An underwater gate in a pool robot's basket should swing shut by itself. Part of the moment comes from a weight below its pivot, which is yours to design; 20,000 a year.

The gate is a plate 1.5 mm thick on a level pivot in its mid-plane. All heights are from that pivot, in mm. On the forward face there is a spine whose underside is at -0.8, and the plate ends at -16. Two pilot holes for 2.9 screws are at height -6, 30 to each side of the middle. The plate is at least 150 wide there.

The gate opens by 70 degrees, with its top going aft. At that angle the weight should add at least 0.35 N mm of closing moment, under water. It stays in chlorinated or salt water all season, and owners reach past it with bare hands.

At 70 degrees, a weight centred 6 mm below the pivot and 1.5 mm forward of it has a lever of 6 sin 70° + 1.5 cos 70° = 6.2 mm. The brief's 0.35 N mm therefore needs nearly 6 g of weight under water.

A strip of 316 steel, 80 x 9 x 1.5 mm, has a mass of 8.3 g and weighs 7.3 g in water. It gives 0.44 N mm. The grade is chosen for chlorine and salt; plated steel would rust at its cut edges.

A height of 9 mm fits between the spine and the plate's lower edge, with 0.7 mm to the spine. The strip lies flat on the gate, so it hardly disturbs the flow.

It is blanked from sheet in one stroke together with its two 3.8 mm holes. They are generous for 2.9 screws, so the strip needs no fitting. Blanking leaves a sharp burr along the edges, which could cut a hand that reaches past. The strips are therefore tumbled until no edge is sharp; corners of 2 mm take off the points.

The part in FreeCAD (millimetres):

```python
"""Flap weight, drawn lying flat. y points up the shut gate and z forward from its face; the origin is on that face, 6 mm below the pivot."""

import FreeCAD as App
import Part
from FreeCAD import Vector

BIG_CLEAR = 3.8
WEIGHT_L = 80
WEIGHT_W = 9
WEIGHT_T = 1.5
WEIGHT_R = 2
WEIGHT_SCREW_X = 30
BOTH = (1, -1)

weight = Part.makeBox(WEIGHT_L, WEIGHT_W, WEIGHT_T, Vector(-WEIGHT_L / 2, -WEIGHT_W / 2, 0))
corners = [e for e in weight.Edges if abs(e.CenterOfMass.z - WEIGHT_T / 2) < 1e-6]
weight = weight.makeFillet(WEIGHT_R, corners)
holes = [Part.makeCylinder(BIG_CLEAR / 2, WEIGHT_T + 2, Vector(s * WEIGHT_SCREW_X, 0, -1)) for s in BOTH]
weight = weight.cut(holes)

result = weight
Part.show(result)
```
